On a crop-spraying drone the nozzles hang below the arms. This part is the stem between the holder on the arm and the nozzle body, and it hides the last piece of hose. 4,000 a year.

Depths are from the stem's top end.
- Holder: a socket for 16 mm outside diameter, 40 mm deep, bonded.
- Nozzle body: clamps round 16 mm, from 127 to 141 mm, where the stem ends.
- Hose: 6 mm outside, bend radius 18 mm. It comes from the arm's side, falling at 37.5° to the horizontal, meets the stem's axis at 65 mm, and runs down inside to the nozzle.
- Nozzle tip at 199 mm. It may be knocked with 20 N from any side.
- Light, and unharmed by pesticide, washing and sun.

Holder and nozzle both want a round 16 mm, so this is a length of tube with one hole. Phenolic laminate tube is light, doesn't corrode and bonds well. It is sawn to 141 mm.

The bore is 13 mm. That leaves a 1.5 mm wall and gives the 6 mm hose room to bend. The hose crosses the wall on a slope, so its hole must be taller than the hose: 6/cos 37.5° = 7.6 mm, plus about 1.2 mm of drift through the wall. A 10 mm hole does it, in one side only, with its centre at 59.7 mm, where the sloping hose passes.

That hole is the weakest place. A 20 N knock at the tip makes 20 x 139 = 2.8 N m there, and with the hole on the stretched side the stress is about 27 MPa. The laminate bears several times that. At the holder's mouth the moment is a little higher, but the section is whole.

The model, in CadQuery:

```python
"""Drop tube. z = 0 is the arm's axis, 33 above the stem's top end; the hose comes in from -x."""

import cadquery as cq

DROP_D, DROP_BORE, DROP_TOP, DROP_END = 16, 13, -33, -174
FEED_Z = -98
FEED_HOLE = 10

FEED_HOLE_Z = FEED_Z + 5.3

tube = (
    cq.Workplane("XY", origin=(0, 0, DROP_END))
    .circle(DROP_D / 2)
    .circle(DROP_BORE / 2)
    .extrude(DROP_TOP - DROP_END)
)
feed_hole = (
    cq.Workplane("YZ", origin=(0, 0, FEED_HOLE_Z))
    .circle(FEED_HOLE / 2)
    .extrude(-DROP_D)
)

result = tube.cut(feed_hole)
```
